Under the desk, a clamp screw with an M10 x 1.5 thread pushes upwards with 1.5 kN. The jaw holds that screw and passes the reaction to a steel leg.

Take the screw's axis, at the jaw's underside, as datum. The leg's face is 35 mm from the axis and 62 mm wide; it ends level with the datum. Two M6 button-head screws stay in the leg, 28 mm up and 19 mm to each side, with heads 10.5 mm across. The user must be able to hang the jaw on these screws and lift it off without undoing them, but clamping must never let it off.

A pressure plate travels up and down above the jaw: from 4 mm over its upper face, keep everything within 23 mm of the axis clear on the leg's side. Indoor use, 100,000 a year.

The load is offset from the leg, so the jaw is an angle: a floor for the thread and an upright against the leg. It is S355, 6 mm thick, blanked, formed, pierced, then drilled and tapped.

The thread is cut straight into the floor. Four turns offer about π × 9 × 6 / 2 = 85 mm², so 1.5 kN makes 18 MPa and a nut isn't needed.

From the axis to the upright's middle is 32 mm, which gives 48 N m. Just above the bend the screw slots leave 49 mm of the 62 mm width, which makes at most 165 MPa, against a yield of 355; from there up to the screws the moment falls away. A small gusset pressed into the corner stiffens the bend.

Each keyhole has an 11.5 mm opening for the head and a 6.6 mm slot that runs on above it. Clamping pushes the jaw down, so the slot's upper end sits on the screw. To unhook it, the user must lift it 6.5 mm against that force. The upright's inner face is 29 mm from the axis, which leaves the pressure plate its room.

CAD program (CadQuery, mm):

```python
"""Jaw. The clamp screw's thread is tapped in the plate: its four turns bear over 20 kN."""

from math import cos, radians
import cadquery as cq

M5 = 5
M6 = 6
M8 = 8
M10 = 10
CLEAR = {M5: 5.5, M6: 6.6, M8: 9}
PLATE, PLATE_R = 6, 5
CLAMP_W, CLAMP_CORNER = 62, 5
LEG_X = 35
JAW_NOSE = 17
JAW_H = 37
JAW_CORNER = 10
JAW_SCREW_Z, JAW_SCREW_YS = 28, (-19, 19)
KEYHOLE_L, KEYHOLE_D = 19, 11.5
GUSSET_H, GUSSET_R = 5, 6
KEYHOLES = [(y, JAW_SCREW_Z + (M6 - KEYHOLE_L) / 2) for y in JAW_SCREW_YS]


def form_jaw():
    def inside(depth):
        """The room within the angle and round the gusset, grown by depth into the steel."""
        x, z = LEG_X - PLATE + depth, PLATE - depth
        ridge = GUSSET_H - GUSSET_R + (GUSSET_R - depth) / cos(radians(45))
        room = (
            cq.Workplane("XZ")
            .polyline([(-JAW_NOSE, z), (x, z), (x, JAW_H), (-JAW_NOSE, JAW_H)])
            .close()
            .extrude(CLAMP_W / 2, both=True)
            .edges("|Y and >X and <Z")
            .fillet(PLATE_R + depth)
        )
        gusset = (
            cq.Workplane(cq.Plane(origin=(LEG_X - PLATE, 0, PLATE), xDir=(0, 1, 0), normal=(1, 0, 1)))
            .polyline([(0, ridge), (-JAW_H, ridge - JAW_H), (JAW_H, ridge - JAW_H)])
            .close()
            .extrude(JAW_H, both=True)
        )
        if depth < GUSSET_R:
            gusset = gusset.edges(">(-1,0,1)").fillet(GUSSET_R - depth)
        return room.cut(gusset)

    return inside(PLATE).cut(inside(0))


keyholes = (
    cq.Workplane("YZ")
    .pushPoints(KEYHOLES)
    .slot2D(KEYHOLE_L, CLEAR[M6], 90)
    .extrude(LEG_X)
    .pushPoints(KEYHOLES)
    .circle(KEYHOLE_D / 2)
    .extrude(LEG_X)
)

jaw = (
    form_jaw()
    .edges("|Z and <X")
    .fillet(CLAMP_CORNER)
    .edges("|X and >Z")
    .fillet(JAW_CORNER)
    .cut(keyholes)
    .faces("<Z")
    .workplane(origin=(0, 0, 0))
    .hole(M10)
)

result = jaw
```
